- Stiff base of an armrest pad, 268 × 58 mm when finished; two a year.
- It lies on a flat aluminium plate, 62 mm wide, and is held from below by two M5 screws on its centre line, 30 and 230 mm from the pad's rear end. The screws must come out again when the pad is recovered.
- Foam is glued on top.
- A leather cover, 1.2 mm thick, wraps foam and base. Its edge turns 16 mm under and is fixed with staples that have 8 mm legs. The pad must still lie flat on the plate.
- The forearm, or a person getting up, presses with 700 N down or 400 N sideways.
- Outdoor use, dry.

Staples have to hold in it and it must stay flat, so it is plywood, 12 mm thick, routed to shape.

Its plan is 265.6 × 55.6 mm: the finished pad less one thickness of leather all round. Underneath, a rebate 1.2 mm deep runs round the edge, 16 mm in from the pad's outline. The turned-in leather fills it flush, so the pad lies flat on the plate and 700 N go straight down through the wood.

Above the rebate 10.8 mm of wood remain. A staple passes through the leather and bites 6.8 mm, without coming out into the foam.

Two 6.5 mm holes take pronged M5 T-nuts from above, before the foam is glued on. Their 8 mm barrels end inside the board, and the screws can be undone from below as often as needed. The corners are rounded to 13.8 mm for the leather.

The part in build123d (millimetres):

```python
"""Arm board."""

from build123d import *

ARM_PAD_SCREWS = [30, 230]
HIDE_T, BOARD_T, HIDE_WRAP, T_NUT_HOLE = 1.2, 12, 16, 6.5
ARM_PAD = ([(0, 0), (268, 0), (268, 36), (0, 39)], 58, 15)


def pad_plan(pad, inset):
    profile, width, radius = pad
    length = profile[1][0]
    with BuildSketch(mode=Mode.PRIVATE) as plan:
        with Locations((length / 2, 0)):
            RectangleRounded(length - 2 * inset, width - 2 * inset, max(radius - inset, 3))
    return plan.sketch


ARM_FIXINGS = [(x, 0) for x in ARM_PAD_SCREWS]
pad = ARM_PAD
fixings = ARM_FIXINGS

with BuildPart() as part:
    extrude(pad_plan(pad, HIDE_WRAP), HIDE_T)
    extrude(Pos(0, 0, HIDE_T) * pad_plan(pad, HIDE_T), BOARD_T - HIDE_T)
    with Locations(fixings):
        Hole(T_NUT_HOLE / 2)

result = part.part
```
